- Last link of a robot arm, between its final joint and the tool. Datum: the joint's face; distances run toward the tool.
- The joint brings a 52 mm pilot, 4 mm long, eight M3 screws on a 62 mm circle, and a notch for an M3 locating screw at 0°, 4.5 mm in. The pilot carries an O-ring, and eight more M3 screws, on a 44 mm circle, have their heads standing 3 mm out of its end.
- The tool face lies at 34.65 mm, to ISO 9409-1-50-4-M6: 63 mm across, 31.5 mm recess, four M6 on 50 mm, a 6 mm pin at 0°.
- Inside goes a 50 mm round circuit board on two M2.5 screws, 41 mm apart, with 13 mm free between it and the pilot for plugs, and 10 mm under the screw heads. Its screws bring the arm's earth into this link.
- An M8 socket, held by an M8 x 0.5 thread, points sideways at 0°, 13.5 mm in; an M4 earth screw at 210°, 16 mm in.
- Peak torque 28 N m, 5 kg tool, grit outside.
- 40 a year.

Two standard faces and a sealed room between them make a short turned part, so I take 6061-T6 bar, turn it, drill it from both ends and the side, and anodise it with the earth points masked: the earth screw's seat and thread, and the threads of the board's screws.

The body is 75 mm across. That leaves 5 mm of metal outside the M3 threads on their 62 mm circle. It steps down to 63 mm at the tool.

The room is 52 mm wide, the same bore as the pilot's seat, and 21 mm deep. Between its floor and the tool recess stays a 7.65 mm web. The M6 threads are 9 mm deep, and their drillings end 2.6 mm short of the room, so no grit can follow a tool screw to the board. The locating screw's hole does run through into the room, past the O-ring, so that screw is set in thread locker.

The socket gets a 12 mm spot-faced seat, and so does the earth screw, whose drilling also stops short of the room.

The model, in CadQuery:

```python
"""Tool flange. z = 0 is the joint's face; the tool's face lies below it, at z = -34.65."""

import math
import cadquery as cq

TOOL_REACH = 82.3  # axis 5 to the tool face
EARTH_THREAD = 8
TOOL_D, TOOL_PCD, TOOL_RECESS, TOOL_RECESS_DEPTH, TOOL_PIN = 63, 50, 31.5, 6, 6  # ISO 9409-1-50-4-M6
TOOL_BARREL, TOOL_SEAM, TOOL_ROOM, TOOL_THREAD = 26.5, (6.3, 7.1), 21, 9
TOOL_SOCKET_Z, TOOL_SOCKET_FACE = -13.5, 36.3
TOOL_BOARD_PCD = 41
BOND_ANGLE = 210
BOND_Z = -16
BOND_FACE = 37
BOND_SEAT = 12
BARREL, OUT = 75, 47.65
M, N, PCD, PILOT, PILOT_L, DISC, LINK_L = 3, 8, 62, 52, 4, 2.5, 8  # the link flange
LINK_DEPTH = LINK_L - DISC + 1.2
TOOL_L = TOOL_REACH - OUT
PITCH = {2.5: 0.45, 3: 0.5, 4: 0.7, 6: 1}  # ISO metric coarse
EDGE = 0.5


def tapped(at, m, depth):
    """A blind thread from the workplane (downward if depth is negative), drilled two pitches deeper."""
    thread = at.circle(m / 2).extrude(depth)
    drill = at.circle((m - PITCH[m]) / 2).extrude(depth + math.copysign(2 * PITCH[m], depth))
    return thread.union(drill)


bond_x, bond_y = math.cos(math.radians(BOND_ANGLE)), math.sin(math.radians(BOND_ANGLE))
FLANGE_BOND = cq.Plane(
    origin=(BOND_FACE * bond_x, BOND_FACE * bond_y, BOND_Z), xDir=(0, 0, 1), normal=(bond_x, bond_y, 0)
)

face, (near, far) = -TOOL_L, TOOL_SEAM
recess_r, tool_r, barrel_r, pilot_r = TOOL_RECESS / 2, TOOL_D / 2, BARREL / 2, PILOT / 2

flange = (
    cq.Workplane("XZ")
    .polyline([
        (recess_r + EDGE, face),
        (tool_r - EDGE, face),
        (tool_r, face + EDGE),
        (tool_r, face + 6.5),
        (barrel_r - 1.5, face + 6.5),
        (barrel_r, -TOOL_BARREL),
        (barrel_r, -far),
        (barrel_r - 0.3, -far),
        (barrel_r - 0.3, -near),
        (barrel_r, -near),
        (barrel_r, -EDGE),
        (barrel_r - EDGE, 0),
        (pilot_r + EDGE, 0),
        (pilot_r, -EDGE),
        (pilot_r, -TOOL_ROOM),
        (0, -TOOL_ROOM),
        (0, face + TOOL_RECESS_DEPTH),
        (recess_r, face + TOOL_RECESS_DEPTH),
        (recess_r, face + EDGE),
    ])
    .close()
    .revolve(360, (0, 0, 0), (0, 1, 0))
)

# ring of threads for the link flange, and the thread of the locating screw
flange = flange.cut(tapped(cq.Workplane("XY").polarArray(PCD / 2, 180 / N, 360, N), M, -LINK_DEPTH))
flange = flange.cut(
    cq.Workplane("YZ", origin=(pilot_r - 1, 0, -PILOT_L - 0.5)).circle(3 / 2).extrude(barrel_r - pilot_r + 4)
)

# tool face: threads and locating pin
tool_face = cq.Workplane("XY", origin=(0, 0, face))
flange = flange.cut(tapped(tool_face.polarArray(TOOL_PCD / 2, 45, 360, 4), 6, TOOL_THREAD))
pin = cq.Workplane("XY", origin=(TOOL_PCD / 2, 0, face))
flange = flange.cut(pin.circle(TOOL_PIN / 2).extrude(6))
flange = flange.cut(pin.circle((TOOL_PIN - 0.2) / 2).extrude(7))

# threads for the board
board = cq.Workplane("XY", origin=(0, 0, -TOOL_ROOM)).polarArray(TOOL_BOARD_PCD / 2, 90, 360, 2)
flange = flange.cut(tapped(board, 2.5, -5.5))

# socket in the barrel
flange = flange.cut(
    cq.Workplane("YZ", origin=(pilot_r - 1, 0, TOOL_SOCKET_Z)).circle(8 / 2).extrude(BARREL - pilot_r + 1)
)
flange = flange.cut(
    cq.Workplane("YZ", origin=(TOOL_SOCKET_FACE, 0, TOOL_SOCKET_Z)).circle(12 / 2).extrude(BARREL - TOOL_SOCKET_FACE)
)

# earth bond
flange = flange.cut(cq.Workplane(FLANGE_BOND).circle(BOND_SEAT / 2).extrude(2))
flange = flange.cut(tapped(cq.Workplane(FLANGE_BOND), 4, -EARTH_THREAD))

result = flange
```
